Controls at the left of a cart's plastic worktop need a coloured field that groups them. Positions are from the button nearest the user, x to the right and y away from the user.
- Three push buttons at y = 0, 22 and 44, with 15 mm rims lying on the worktop.
- Two rotary controls at (3, 90) and (3, 138). Their nuts, 11.5 mm across corners, clamp on the worktop itself. The 30 mm knobs above turn 0.5 mm clear of it.
- The flat area begins at x = -18 and y = -67; a keyboard stands from x = 46 on.
- Wiped with disinfectant; edges must not lift.
- It goes on before the controls do.
- 100 a year, colour to be changed at will.

Only 0.5 mm is free under the knobs, so this is a film and not a plate: 0.3 mm PET with adhesive, which leaves 0.2 mm. PET stands up to wiping. A laser cuts it from sheet, so a new colour needs no tool.

The film is 40 x 200 mm and takes in all five controls. It stays 2 mm inside the left edge of the flat area and 22 mm clear of the keyboard. The 3 mm corner radii give a cloth no sharp point to lift.

All five holes are 15.6 mm. Round the buttons that leaves 0.3 mm beside the rim, so the rim sits on the worktop and doesn't pinch the film. Round the rotary controls the same hole clears the nut, which clamps on hard plastic instead of on adhesive, and the 30 mm knob covers the opening.

The part in build123d (millimetres):

```python
"""Panel film. It lies round the worktop's buttons and under its knobs.

The origin is the middle of the film's underside; the button nearest the user lies at (-4, -60) from it.
KNOBS_AT, BUTTONS_AT and PANEL_FILM_AT count from the cart's middle, from which that button lies at (-243, -212).
"""

from build123d import *

FILM_T = 0.3
KNOBS_AT = [(-240, -122), (-240, -74)]
BUTTONS_AT = [(-243, -212 + 22 * k) for k in range(3)]
BUTTON_RIM = 15
PANEL_FILM, PANEL_FILM_AT = (40, 200), (-239, -152)
Z = Vector(0, 0, 1)
UP = (Align.CENTER, Align.CENTER, Align.MIN)
CUT = Mode.SUBTRACT


def facing(point, way, x=None):
    return Plane(point, x_dir=x, z_dir=way).location


def boss(d, points, way, length, mode=Mode.ADD):
    with Locations(*[facing(p, way) for p in points]):
        Cylinder(d / 2, length, align=UP, mode=mode)


def hole(d, points, way, depth):
    boss(d, points, way, depth, CUT)


def slab(size, r, z0, z1, at=(0, 0), mode=Mode.ADD):
    with BuildSketch(Plane.XY.offset(z0)) as shape:
        with Locations(at):
            RectangleRounded(*size[:2], r)
    extrude(shape.sketch, z1 - z0, mode=mode)


with BuildPart() as film:
    slab(PANEL_FILM, 3, 0, FILM_T)
    hole(BUTTON_RIM + 0.6, [(x - PANEL_FILM_AT[0], y - PANEL_FILM_AT[1], 0) for x, y in BUTTONS_AT + KNOBS_AT], Z, FILM_T)

result = film.part
```
